The lower end of a robot's telescopic push handle must run straight inside its mast. Design the piece that guides it there.

- Handle: square tube, 20 mm outside, its end closed by an insert with an M6 thread on the axis.
- Mast: aluminium, with a square bore of 25 mm.
- A proximity switch of 8 mm diameter pokes 0.5 mm into the bore, at the middle of the rear face. The piece passes it on every stroke.
- At the bottom, the piece lands on the end of an M4 screw that crosses from the rear face. At the top it strikes the end of a plastic sleeve, whose opening is 20.2 mm square.
- Side load with the handle raised: 530 N, fore or aft.
- Length: up to 16 mm, because the tube's end is sensed just above it.
- 2,000 a year, no lubrication.

A plain square block that filled the bore would hit the switch. So only the corners guide: four pads, 6 mm square, span 24.7 mm in the 25 mm bore. Between them the body is 22.8 mm wide, and its rear face passes the switch's tip with 0.6 mm to spare.

Acetal slides dry on the bare aluminium. It is injection moulded as a cup, 15 mm high with a 3 mm floor. The tube stands in a socket that narrows from about 20.4 to 20.1 mm, so it is centred at the floor, and an M6 screw comes up through a 6.6 mm hole.

Pushed fore or aft, two pads share the 530 N. Their rounded corners leave flats 3.6 mm wide, so over 2 × 3.6 × 15 mm that is nominally 5 MPa, although draft and play gather it at one end. The cup's rim and pads stand wider than the 20.2 mm opening above, so they form the handle's upper stop. The floor is the lower one.

The model, in CadQuery:

```python
"""Handle slider."""

import math
import cadquery as cq

WALL = 3
HANDLE_W = 20
SLIDER_H = 15
SLIDER_PAD = 9.35
SIDES = (1, -1)


def tan(angle):
    return math.tan(math.radians(angle))


def rounded(width, depth, radius):
    return cq.Sketch().rect(width, depth).vertices().fillet(radius).reset()


def tapered(z, width, depth, radius, length, angle):
    """A rounded block that narrows by angle from the plane on."""
    less = 2 * abs(length) * tan(angle)
    start = rounded(width, depth, radius)
    end = rounded(width - less, depth - less, max(radius - less / 2, 0.3))
    return (
        cq.Workplane("XY", origin=(0, 0, z))
        .placeSketch(start, end.moved(cq.Location(cq.Vector(0, 0, length))))
        .loft(ruled=True)
    )


def slider_room():
    return tapered(SLIDER_H + 1, HANDLE_W + 0.4, HANDLE_W + 0.4, 0.7, WALL - SLIDER_H - 1, 0.6)


slider = tapered(SLIDER_H, HANDLE_W + 2.8, HANDLE_W + 2.8, 1.5, -SLIDER_H, 0.6)
pad = tapered(SLIDER_H, 6, 6, 1.2, -SLIDER_H, 0.6)
for x, y in [(s * SLIDER_PAD, t * SLIDER_PAD) for t in SIDES for s in SIDES]:  # pads that run in the mast's corners
    slider = slider.union(pad.translate((x, y, 0)))
slider = slider.cut(slider_room())
slider = slider.cut(cq.Workplane("XY").cylinder(3 * WALL, 3.3))

result = slider
```
